Each big joint of our robot arm ends in a plastic ring with an open middle. Design what closes that opening.

Take the ring's inner ledge as the datum. The ledge runs from 119 to 125.2 mm diameter, and the wall of the recess round it is 125.2 mm. The ring's outer face stands 3.2 mm above the ledge, and nothing should stick out past it, as the arm slides along hood legs and gets wiped. Below the ledge, cables and clips come up to within 2.4 mm of it, so keep to the first 2 mm. There is no load beyond wiping and the odd knock. Frying oil and low-pressure water jets reach it, and the joint to the ring has to be tight. It needn't come off the ring again, as ring and closure are removed together. The arm has four, so 400 a year.

Since it never leaves the ring, the disc can be bonded, and needs no screws or clips. It is 124 mm in diameter, with 0.6 mm of room all round for print tolerance and adhesive. Its flat rim, 3 mm wide and 2.5 mm thick, lies on the ledge and ends 0.7 mm below the ring's face, so that a passing edge meets the ring first.

The middle is dished by 1.5 mm outside and bulges 0.75 mm below the ledge inside, which keeps it clear of the cables and leaves 1.75 mm of wall at the centre. On a flat disc this thin any warp would show; a shallow dish hides it. The outer edge has a 0.5 mm chamfer.

PA12 powder printing suits 400 a year without a mould. The surface is sanded and painted, which also closes its pores against oil.

The model, in build123d:

```python
"""Large hub disc."""

from types import SimpleNamespace as Sizes
from build123d import *

LARGE_HUB = Sizes(r=79, end=70, bevel=10, face_r=67.5, flat_r=64, disc_r=62, disc_t=2.5, dish=1.5,
                  output=52, web=6, pad_r=46, spigot_r=70, seal_w=5, window=18, window_at=48, port=(39, 52))
hub = LARGE_HUB

rim = hub.disc_r - 3
with BuildPart() as disc:
    with BuildSketch(Plane.XZ):
        with BuildLine():
            Polyline((rim, 0), (hub.disc_r, 0), (hub.disc_r, hub.disc_t - 0.5), (hub.disc_r - 0.5, hub.disc_t), (rim, hub.disc_t))
            TangentArc((0, hub.disc_t - hub.dish), (rim, hub.disc_t), tangent=(1, 0))
            Line((0, hub.disc_t - hub.dish), (0, -hub.dish / 2))
            TangentArc((0, -hub.dish / 2), (rim, 0), tangent=(1, 0))
        make_face()
    revolve(axis=Axis.Z)

result = disc.part
```
